One leg of a robot's lower arm runs on a large sealed ball bearing, 220 × 270 × 24 mm, whose outer ring slides in a seat 26 mm deep; this part keeps the ring from wandering out. From the bearing's axis and the leg's machined face, the face is about 315 mm across and has six M6 threads, 12 mm deep, equally spaced on a 298 mm circle. A hub of 220 mm diameter passes out through the middle and swings against the leg. The outer ring's face starts at 250 mm diameter, with the bearing's seal inside that. Other parts fix the hub along the axis, so the ring must keep its float and presses on this part only by chance. The hall is dusty; 400 are needed a year.

Nothing pushes steadily on this part. It has to overlap the outer ring, stay off everything that turns, and leave the 2 mm of float alone.

A flat ring does that. It lies on the leg's face, and the depth of the seat, not the cover, sets the float. I laser-cut it from 4 mm S235 and paint it.

The hole is 258 mm. It overlaps the 270 mm outer ring by 6 mm all round, clears the bearing's seal, and leaves 19 mm round the hub. The outside is 314 mm, just within the leg's face, so no edge stands out.

Six 6.6 mm holes on the 298 mm circle match the threads. They leave 4.7 mm of metal to the outer edge and about 17 mm to the hole.

The part in OpenSCAD (millimetres):

```openscad
// Bearing cover.

$fn = 360;

FOOT_D = 322;
CRANK_BEARING = [220, 270, 24];
CRANK_COVER_SCREWS_PCD = 298;
CRANK_COVER_SCREWS_COUNT = 6;
CLEARANCE_M6 = 6.6;
BEARING_COVER_THICK = 4;

module ring(pcd, count, start = 0) {
    for (k = [0 : count - 1])
        rotate(start + 360 * k / count)
            translate([pcd / 2, 0])
                children();
}

linear_extrude(BEARING_COVER_THICK)
    difference() {
        circle(FOOT_D / 2 - 4);
        ring(CRANK_COVER_SCREWS_PCD, CRANK_COVER_SCREWS_COUNT)
            circle(d = CLEARANCE_M6, $fn = 96);
        circle(d = CRANK_BEARING[1] - 12);
    }
```
